Underneath the stack, a hard stainless plate, 1 mm thick, takes the load of twelve spring packs. Above it is an anodised aluminium end plate. The two mustn't touch face to face, so something has to lie between them.

Both are 85 mm square with R4 corners. From the centre, x right and y back, the rods stand at (±35.5, ±14), (±14, ±35.5) and (±33.5, ±33.5). They run in sleeves of 7 mm outside diameter, which pass through your part and stand on the stainless plate. M5 screws pass at (±20, ±20) and at the centre.

Each spring pack presses on the stainless plate with up to 2.6 kN, through the outer edge of a disc spring 12.5 mm across. The part must not creep under that, as the springs have little travel to spare. Up to about 1 mm of height is free. Cabinet air, up to 75 °C; 200 a year.

Creep rules out a soft plastic sheet. A spring pack bears on the stainless plate along a 12.5 mm circle. Spread at 45° through that plate's 1 mm, the load reaches the sheet on a ring about 2 mm wide: 2,600 / (π × 12.5 × 2) = 33 MPa. G10, a glass-epoxy laminate, carries that with a wide margin and keeps its thickness when warm.

The sheet is 0.8 mm thick, within the height allowed. Its outline is the plates' own, 85 mm square with R4 corners, so the two metals are kept apart right to the edge.

Twelve 7.4 mm holes give the sleeves 0.2 mm all round. Five 5.5 mm holes clear the M5 screws.

It is routed, because a laser would char the laminate's edges.

The model, in CadQuery:

```python
"""Backing sheet. Keeps the stainless seat plate off the anodised face of the bottom end plate."""

import cadquery as cq

SIDE = 85
CORNER_R = 4  # end plates, and the sheets under them
BACKING_T = 0.8
ROD_OUT, ROD_ASIDE = 35.5, 14  # two along each side
ROD_CORNER = 33.5  # two on each diagonal
SLEEVE_HOLE = 7.4
SCREW_HOLE = 5.5
MOUNT_PITCH = 40  # four holes underneath, for the host's pillars

# The end plates' rounded square, with twelve holes
sheet = (
    cq.Workplane("XY")
    .box(SIDE, SIDE, BACKING_T, centered=(True, True, False))
    .edges("|Z")
    .fillet(CORNER_R)
    .faces(">Z")
    .workplane()
    .rarray(2 * ROD_OUT, 2 * ROD_ASIDE, 2, 2)
    .hole(SLEEVE_HOLE)
    .faces(">Z")
    .workplane()
    .rarray(2 * ROD_ASIDE, 2 * ROD_OUT, 2, 2)
    .hole(SLEEVE_HOLE)
    .faces(">Z")
    .workplane()
    .rarray(2 * ROD_CORNER, 2 * ROD_CORNER, 2, 2)
    .hole(SLEEVE_HOLE)
)

sheet = (
    sheet.faces(">Z")
    .workplane()
    .rarray(MOUNT_PITCH, MOUNT_PITCH, 2, 2)
    .hole(SCREW_HOLE)
    .faces(">Z")
    .workplane()
    .hole(SCREW_HOLE)  # the middle one takes the screw that earths the bottom end plate
)

result = sheet
```
